Work on a router's bed is held by jaws that slide on a rail from front to rear. This is the rail's front end. Datum: the bed's top front edge.

- The bed is 22 mm thick. The top drawer's front passes 47 mm below its surface.
- The jaws grip a dovetail, 31 mm wide at the bed, 36 mm at the top and 6.5 mm high.
- The next section's end lies 143.5 to 155.5 mm behind the edge. It is 3.25 mm high there, with M3 nuts at ±9 mm, 149.5 mm back.
- An M5 clamping screw, 11 mm below the surface, pushes a shoe and rubber pad (16 mm across, 4.5 mm thick together) against the bed's edge with up to 430 N. Its nut sits in this part.
- The rail must not ride up.
- Most school printers take 200 mm.
- 40 a year.

The screw pushes on the bed, so this part is pulled forward and its corner is bent open. I print it solid in PLA, lying on its side, so that the layers run round that corner and can't be peeled apart. It then rests on the dovetail's top edge alone, so the leaning flank and the hook, about 2 mm above the plate, need support.

The dovetail rail ends in a hook 8 mm thick that drops 29 mm, which leaves 18 mm above the drawer. A lip reaches 5.5 mm under the bed with 0.5 mm of play and keeps the rail down. The hook stands 2.5 mm off the bed's edge, and a recess 2.5 mm deep takes the rest of the shoe. A thin M5 nut sits behind it.

At the rear the upper half of the section laps over its neighbour, with two countersunk screws. The part is 166 mm long.

Two rows of triangular windows pierce the rail. At the first pair 430 N x 14 mm gives about 50 MPa of bending, close to PLA's strength, so full clamping force must be tested.

The model, in build123d:

```python
"""Front strip. The origin lies on the bed's surface, 241.5 mm behind its front edge; -Y points to the front."""

from functools import cache
from build123d import *

CLEAR_M3 = 3.4
CLEAR_M5 = 5.5
NUTS = {3: (5.5, 2.4), 4: (7, 3.2), 5: (8, 4.7)}  # ISO 4032: across flats, height
THIN_NUT = 1.5
THIN_NUT_M5 = 2.5
NUT_PLAY = 0.2
LOOSE = 0.3
CHEST_D = 483
TOP_T = 22
STRIP_W = 36
STRIP_FOOT = 31
STRIP_T = 6.5
LAP_L = 12
LAP_YS = (-92, 62)
LAP_SCREW_X = 9
HOOK_T, HOOK_DROP, HOOK_GAP, WINDOW_PITCH = 8, 29, 2.5, 22
LIP_L = 5.5
LIP_GAP = 0.5
GRIP_PAD = (16, 13.5, 1)
SHOE_RECESS = 2.5
LAP_NUT_Z = 0.5
Y = Vector(0, 1, 0)
Z = Vector(0, 0, 1)
ON_BASE = (Align.CENTER, Align.CENTER, Align.MIN)
CUT, BOTH = Mode.SUBTRACT, (-1, 1)


def frame(at, z=Z, x=None):
    return Plane(origin=at, z_dir=z, x_dir=x).location


def span(size, middle=0):
    return middle - size / 2, middle + size / 2


def block(x, y, z, mode=Mode.ADD):
    """A box between two values on each axis."""
    with Locations(tuple(sum(s) / 2 for s in (x, y, z))):
        Box(*(abs(b - a) for a, b in (x, y, z)), mode=mode)


def prism(plane, corners, length, mode=Mode.ADD, both=False):
    """An outline of corners (u, v) or (u, v, radius), extruded off its plane."""
    with BuildSketch(plane) as outline:
        Polygon(*(c[:2] for c in corners), align=None)
        for u, v, r in (c for c in corners if len(c) == 3):
            fillet(outline.vertices().sort_by_distance((u, v, 0))[0], r)
    extrude(outline.sketch, length, dir=plane.z_dir, both=both, mode=mode)


def bosses(d, length, along, *points, mode=Mode.ADD):
    with Locations(*(frame(p, along) for p in points)):
        Cylinder(d / 2, length, align=ON_BASE, mode=mode)


def holes(d, depth, along, *points):
    bosses(d, depth, along, *points, mode=CUT)


def countersinks(d, along, *points):
    with Locations(*(frame(p, along) for p in points)):
        Cone(d / 2, 0.5, d / 2 - 0.5, align=ON_BASE, mode=CUT)


def hexagon(across_flats, height, at=Location(), mode=Mode.ADD):
    with BuildSketch(Plane(at)) as outline:
        RegularPolygon(across_flats / 2, 6, major_radius=False)
    extrude(outline.sketch, height, mode=mode)


def dovetail(lift=0, height=STRIP_T):
    """The rail's section, or the groove of a jaw that stands so far above the bed when it is tight."""
    half = lambda z: (STRIP_FOOT + (STRIP_W - STRIP_FOOT) * (z + lift) / STRIP_T) / 2
    return [(s * half(0), 0) for s in BOTH] + [(-s * half(height), height, 0.6) for s in BOTH]


def strip(start, end, laps, upper):
    """A length of clamp rail with two rows of windows, and half laps in its upper or lower half."""
    count = int((end - start - 2 * LAP_L - 8) // WINDOW_PITCH)
    prism(Plane.XZ.offset(-end), dovetail(), end - start)
    with BuildSketch(Plane((0, (start + end) / 2, 0))) as windows:
        for s in BOTH:
            with Locations((s * 8, 0)), GridLocations(0, WINDOW_PITCH, 1, count):
                Triangle(a=15, b=11, c=11, rotation=s * 90)
    extrude(windows.sketch, STRIP_T, mode=CUT)
    for y in laps:
        screws = lambda z: [(s * LAP_SCREW_X, y, z) for s in BOTH]
        block(span(STRIP_W), span(LAP_L, y), (0, STRIP_T / 2) if upper else (STRIP_T / 2, STRIP_T), CUT)
        holes(CLEAR_M3, STRIP_T, Z, *screws(0))
        if upper:
            countersinks(6.8, -Z, *screws(STRIP_T))
        else:
            for point in screws(0):
                hexagon(NUTS[3][0] + NUT_PLAY, LAP_NUT_Z + THIN_NUT, Pos(point), CUT)


HOOK_FACE = -CHEST_D / 2 - HOOK_GAP


def hook(face, s):
    """Down the bed's front (-1) or rear (1) edge; its lip beneath the bed keeps it from riding up."""
    block(span(STRIP_FOOT), (face, face + s * HOOK_T), (-HOOK_DROP, 1))
    block(span(STRIP_FOOT), (face, s * (CHEST_D / 2 - LIP_L)), (-HOOK_DROP, -TOP_T - LIP_GAP))


@cache
def make_front_strip():
    with BuildPart() as rail:
        strip(HOOK_FACE - HOOK_T, LAP_YS[0] + LAP_L / 2, LAP_YS[:1], True)
        hook(HOOK_FACE, -1)
        holes(CLEAR_M5, HOOK_T, -Y, (0, HOOK_FACE, -TOP_T / 2))
        holes(GRIP_PAD[0] + 2 * LOOSE, SHOE_RECESS, -Y, (0, HOOK_FACE, -TOP_T / 2))
        hexagon(NUTS[5][0] + NUT_PLAY, SHOE_RECESS + THIN_NUT_M5, frame((0, HOOK_FACE, -TOP_T / 2), -Y, Z), CUT)
    return rail.part


result = make_front_strip()
```
